Two forward-looking cameras ride on the front of a crawler's deck and need a clear, splash-proof housing that lies across it.

1. Datum: the crawler's centre line, along the housing.
2. The cameras sit at ±44 mm. Each is a 22 mm cube with a lens that ends 25 mm ahead of the cube's centre, on a shelf between the end caps.
3. The caps are discs 64.9 mm across and 12 mm thick, bedded in silicone. Their outer faces lie at ±70 mm.
4. M4 screws come up through the deck at ±64 mm and thread into the caps' rims. They hold the whole housing.
5. Each camera's lead goes down through a 10 mm hole in the deck at ±44 mm, sealed by a rubber bung that also fills the housing's wall.
6. One per crawler, five crawlers a year.

Clear acrylic tube comes in stock sizes, so the housing is a sawn length, 140 mm long, 70 mm across and with a 3 mm wall. The lens's rim, 26 mm from the axis, has 6 mm left to the 64 mm bore.

Each end is bored to 65 mm for a depth of 12 mm. The cap sits flush against a small shoulder, with 0.1 mm of play for the silicone.

A round tube would touch the deck along a line and rock. A flat 1 mm deep is milled along the underside, which gives it a foot about 17 mm wide. Deeper would cost too much wall: over the caps 1.5 mm is left.

Two 4.5 mm holes at ±64 mm let the screws pass into the caps. Tightening pulls each cap down on the tube and the tube on the deck, so the tube is squeezed and needs no thread. Two 10 mm holes at ±44 mm continue those in the deck, and one bung seals both.

The part in build123d (millimetres):

```python
"""Payload tube. z is its axis, x points down; each end is bored for a cap."""

from build123d import *

lead_in, edge_break = 0.5, 0.3
clearance = {3: 3.4, 4: 4.5, 5: 5.5, 6: 6.6, 8: 8.5}
payload_d = 70
payload_l = 140
payload_wall = 3
payload_flat = 1
payload_cap_t = 12
payload_seat_d = 65
payload_screw_y = (payload_l - payload_cap_t) / 2
camera_y = 44
camera_lead_d = 10
SIDES = (-1, 1)
DOWN = (Align.CENTER, Align.CENTER, Align.MAX)


def stepped(z, *rows, bore=False):
    """Corners (diameter, z) of a turned face from z on. A row is a diameter and where it ends; every edge that stands out gets its lead-in."""
    way, points = (1 if bore else -1), []
    sizes = [None, *(d for d, _ in rows), None]
    for before, (d, end), after in zip(sizes, rows, sizes[2:]):
        steps = [99 if other is None else way * (other - d) for other in (before, after)]
        a, b = [lead_in if step >= 5 else edge_break if step >= 1.8 else 0 for step in steps]
        points += [(d + way * 2 * a, z), (d, z + a)][not a:] + [(d, end - b), (d + way * 2 * b, end)][:1 + bool(b)]
        z = end
    return points


def half_section(outside, inside=None):
    """The sketch that a turned piece is revolved from."""
    inside = inside or [(0, outside[0][1]), (0, outside[-1][1])]
    with BuildSketch(Plane.XZ) as section:
        with BuildLine():
            Polyline(*[(d / 2, z) for d, z in outside + inside[::-1]], close=True)
        make_face()
    return section.sketch


def drill(d, depth, lead=0):
    Cylinder(d / 2, depth, align=DOWN, mode=Mode.SUBTRACT)
    if lead:
        Cone(d / 2, d / 2 + lead, lead, align=DOWN, mode=Mode.SUBTRACT)


def facing(point, way):
    return Location(Plane(point, z_dir=way))


def payload_tube_profile():
    half, shoulder = payload_l / 2, payload_l / 2 - payload_cap_t
    return [(payload_d, -half), (payload_d, half)], stepped(-half, (payload_seat_d, -shoulder), (payload_d - 2 * payload_wall, shoulder), (payload_seat_d, half), bore=True)


with BuildPart() as tube:
    revolve(half_section(*payload_tube_profile()), Axis.Z)
    with Locations((payload_d - payload_flat, 0)):
        Box(payload_d, payload_d, payload_l, mode=Mode.SUBTRACT)
    for d, y in ((clearance[4], payload_screw_y), (camera_lead_d, camera_y)):
        with Locations(*[facing((payload_d / 2, 0, side * y), (1, 0, 0)) for side in SIDES]):
            drill(d, 2 * payload_wall)

result = tube.part
```
